- Covers a cable opening on a motor's flat side, turns the lead to run along the surface, and anchors it against a 100 N pull.
- Datum: the motor's flat and the midpoint between two M3 threads at x = ±18.
- Opening below: 16 x 9.6 mm, up to 4.3 mm off centre in x. An M4 earth screw stands at x = 8.4, y = 2.5.
- Looped cores rise to 17.6 mm above the flat. The whole may rise 25 mm.
- Flat seal between hood and motor: 1 mm sheet, to be squeezed 20%.
- Lead: in a rubber sleeve of 14.3 mm, with a 10.9 mm groove between its lip and collar. It leaves toward -y.
- Clamp over the sleeve: half-round of 7 mm radius, 7.6 wide, two M3 screws 23.6 apart. It must close by 0.7 mm.
- IP65. Two a motor, 40,000 a year.

This is a small closed box with ears and a cradle, made 40,000 times a year, so it is die-cast in A380. Only the sleeve's seat and the screw holes are drilled.

The box is 30 mm wide and 19 mm high with 2 mm walls, and its roof clears the looped cores. Under each ear a pad stands 0.8 mm down onto the motor. That stops the screws at 20% squeeze.

The sleeve passes a 14 mm bore, 0.3 mm under its own size, so the wall seals on it. The bore continues as an open cradle 8.5 mm long. Wall and cradle together fill the sleeve's 10.9 mm groove, so a pull on the lead ends against metal.

The cradle's top lies 0.7 mm below the bore's axis. A half-round clamp screwed down solid therefore closes by exactly that much, with no torque to judge.

The part in build123d (millimetres):

```python
"""Outlet hood: z = 0 on top of the squeezed seal, 0.8 above the motor's flat."""

from functools import cache
from build123d import *

DRAFT, CORE_DRAFT = 1, 2.5
CLEAR = {3: 3.4, 4: 4.5}
GASKET_GAP = 0.8
HOOD_BASE, HOOD_BOX, HOOD_WALL, HOOD_SCREWS = (42.4, 19.4, 2.5), (30, 19), 2, 36
HOOD_PAD = (5.8, 12)
GROMMET_R = 7
GROMMET_H = 8.5
CRADLE_L = 8.5
SADDLE_SCREWS = 23.6
SADDLE_DROP = 0.7


def level(z, facing=1):
    """A sketch plane parallel to the motor's flat, at height z."""
    return Plane((0, 0, z), x_dir=(1, 0, 0), z_dir=(0, 0, facing))


HOOD_FRONT = -HOOD_BASE[1] / 2
CRADLE_END, CRADLE_TOP, SADDLE_Y = HOOD_FRONT - CRADLE_L, GROMMET_H - SADDLE_DROP, HOOD_FRONT - CRADLE_L / 2


def hood_room():
    with BuildPart() as room:
        with BuildSketch():
            RectangleRounded(HOOD_BOX[0] - 2 * HOOD_WALL, HOOD_BASE[1] - 2 * HOOD_WALL, 1.5)
        extrude(amount=HOOD_BOX[1] - HOOD_WALL, taper=CORE_DRAFT)
        fillet(room.faces().sort_by(Axis.Z)[-1].edges(), 0.6)
    return room.part


@cache
def hood_casting():
    with BuildPart() as cradle:
        with BuildSketch():
            with Locations((0, CRADLE_END)):
                RectangleRounded(HOOD_BOX[0], CRADLE_L + 6, 2, align=(Align.CENTER, Align.MIN))
        extrude(amount=CRADLE_TOP, taper=1.5 * DRAFT)
        with BuildSketch(Plane.XZ):
            with Locations((0, GROMMET_H)):
                Circle(GROMMET_R + 0.1)
        extrude(amount=-CRADLE_END, mode=Mode.SUBTRACT)
    with BuildPart() as casting:
        with BuildSketch():
            RectangleRounded(HOOD_BOX[0], HOOD_BASE[1], 3)
        extrude(amount=HOOD_BOX[1], taper=1.5 * DRAFT)
        fillet(casting.faces().sort_by(Axis.Z)[-1].edges(), 2.2)
        add(cradle.part)
        # ears, and the pads under them
        with BuildSketch():
            RectangleRounded(*HOOD_BASE[:2], 3)
        extrude(amount=HOOD_BASE[2], taper=CORE_DRAFT)
        with BuildSketch(level(0, -1)):
            with GridLocations(HOOD_BASE[0] - HOOD_PAD[0], 0, 2, 1):
                RectangleRounded(*HOOD_PAD, 1)
        extrude(amount=GASKET_GAP, taper=2 * CORE_DRAFT)
        add(hood_room(), mode=Mode.SUBTRACT)
    return casting.part


@cache
def make_outlet_hood():
    with BuildPart() as hood:
        add(hood_casting())
        with BuildSketch(Plane.XZ):
            with Locations((0, GROMMET_H)):
                Circle(GROMMET_R)
        extrude(amount=-CRADLE_END, mode=Mode.SUBTRACT)
        with GridLocations(HOOD_SCREWS, 0, 2, 1):
            Hole(CLEAR[3] / 2)
        with Locations((0, SADDLE_Y)):
            with GridLocations(SADDLE_SCREWS, 0, 2, 1):
                Hole(3 / 2)
    return hood.part


result = make_outlet_hood()
```
